- Purpose: a non-return flap over a water outlet of a pool robot. The jet opens it; it must shut when the flow stops and another pump draws from inside.
- Datum: the pivot axis, horizontal. The seat is a flat face 35 wide that leans back 10.3° toward its top, 0.7 behind the pivot. Sizes in mm.
- To be covered, measured down the face from the pivot: an outlet 27 wide from 16.8 to 41.2, and an air vent 8 wide from 10.0 to 12.4. The face runs from 5.4 to 43.2. Above it the seat's body falls back: at 7.3 each side of the middle it passes 3.0 from the pivot axis, and 2.3 above the axis it lies 3.6 behind it, measured along and square to the face.
- Pivot: two 2 mm pins, from 7.6 to 13.6 each side of the middle, fixed in lugs whose inner faces are at 11.4.
- Flow: 72 l/min at 1.85 m/s. Opening: 80°, then a stop against the seat's body.
- Children may pull at it. It lies in the sun.
- Quantity: 100,000 a year.

With so little force to shut it, the flap must hang freely and cover its openings well. It is moulded in ASA, for the sun. Its plate is about 3.2 cm³ and only 0.07 g/cm³ heavier than water, so it weighs some 0.002 N there. Suction does the closing, and the leaning seat helps.

The plate is 35 x 37.7 mm. It laps the outlet by 4 mm at the sides and 1.8 mm at the bottom. It is 2.6 mm thick in the middle, with a slightly crowned face, and a lip thickens its lower edge.

Two knuckles turn on the pins with 0.2 mm of play, so grit doesn't bind them. A heel on each meets the seat's body at 80°. Each eye has a 1.75 mm throat: a flap forced past its stop snaps off the pins unbroken and can be pushed back.

The model, in CadQuery:

```python
"""Outlet flap. About its pivot: y runs up the seat's face, z away from it."""

import cadquery as cq

DRAFT = 1.0
PLAY = 0.2
HINGE_PIN = 2.0
PIVOT_OUT = 0.7
LUG_X = 11.3
FLAP_W, FLAP_TOP, FLAP_BOTTOM, FLAP_T, FLAP_CORNER, FLAP_CROWN = 35.0, 5.3, 43.0, 2.6, 3.2, 200.0
LIP_LENGTH, LIP_RISE, LIP_LAND = 5.5, 2.2, 1.2
KNUCKLE_X, KNUCKLE_R, HEEL = 7.3, 2.7, (3.95, 1.6)
FLAP_THROAT, FLAP_THROAT_ANGLE = 1.75, 65.0  # a flap that is forced past its stop comes off its pins unbroken


def flap_eye(width):
    """The eye of a knuckle, and its throat, which opens toward the seat's body."""
    length = KNUCKLE_R + 0.3
    throat = (
        cq.Workplane("YZ")
        .center(length / 2, 0)
        .rect(length, FLAP_THROAT)
        .extrude(width)
        .rotate((0, 0, 0), (1, 0, 0), -FLAP_THROAT_ANGLE)
    )
    return cq.Workplane("YZ").circle((HINGE_PIN + PLAY) / 2).extrude(width).union(throat)


back, face = -PIVOT_OUT, FLAP_T - PIVOT_OUT
crown = face - FLAP_CROWN
flap = (
    cq.Workplane("YZ")
    .moveTo(-FLAP_TOP + 1, face)
    .lineTo(LIP_LENGTH - FLAP_BOTTOM, face)
    .tangentArcPoint((LIP_LAND - LIP_LENGTH, LIP_RISE))
    .lineTo(-FLAP_BOTTOM - 1, face + LIP_RISE)
    .lineTo(-FLAP_BOTTOM - 1, back - 1)
    .lineTo(-FLAP_TOP + 1, back - 1)
    .close()
    .revolve(20, (0, crown), (1, crown))
    .rotate((0, 0, crown), (0, 1, crown), -10)
)
outline = cq.Sketch().rect(FLAP_W, FLAP_BOTTOM - FLAP_TOP).vertices().fillet(FLAP_CORNER)
flap = flap.intersect(
    cq.Workplane("XY", origin=(0, -(FLAP_TOP + FLAP_BOTTOM) / 2, back))
    .placeSketch(outline)
    .extrude(2 * FLAP_T + LIP_RISE, taper=DRAFT)
)

# Knuckles; the heel on each meets the seat's body when the flap is wide open
width = LUG_X - PLAY - 0.1 - KNUCKLE_X
heel = (
    cq.Workplane("YZ")
    .polyline([
        (-FLAP_TOP - 1.5, back),
        (2, back),
        HEEL,
        (HEEL[0] - 0.5, KNUCKLE_R - 0.3),
        (0, KNUCKLE_R - 0.2),
        (-FLAP_TOP - 1.5, face - 0.4),
    ])
    .close()
    .extrude(width)
)
knuckle = cq.Workplane("YZ").circle(KNUCKLE_R).extrude(width).union(heel).cut(flap_eye(width))

result = (
    flap
    .union(knuckle.translate((KNUCKLE_X, 0, 0)))
    .union(knuckle.translate((-KNUCKLE_X - width, 0, 0)))
)
```
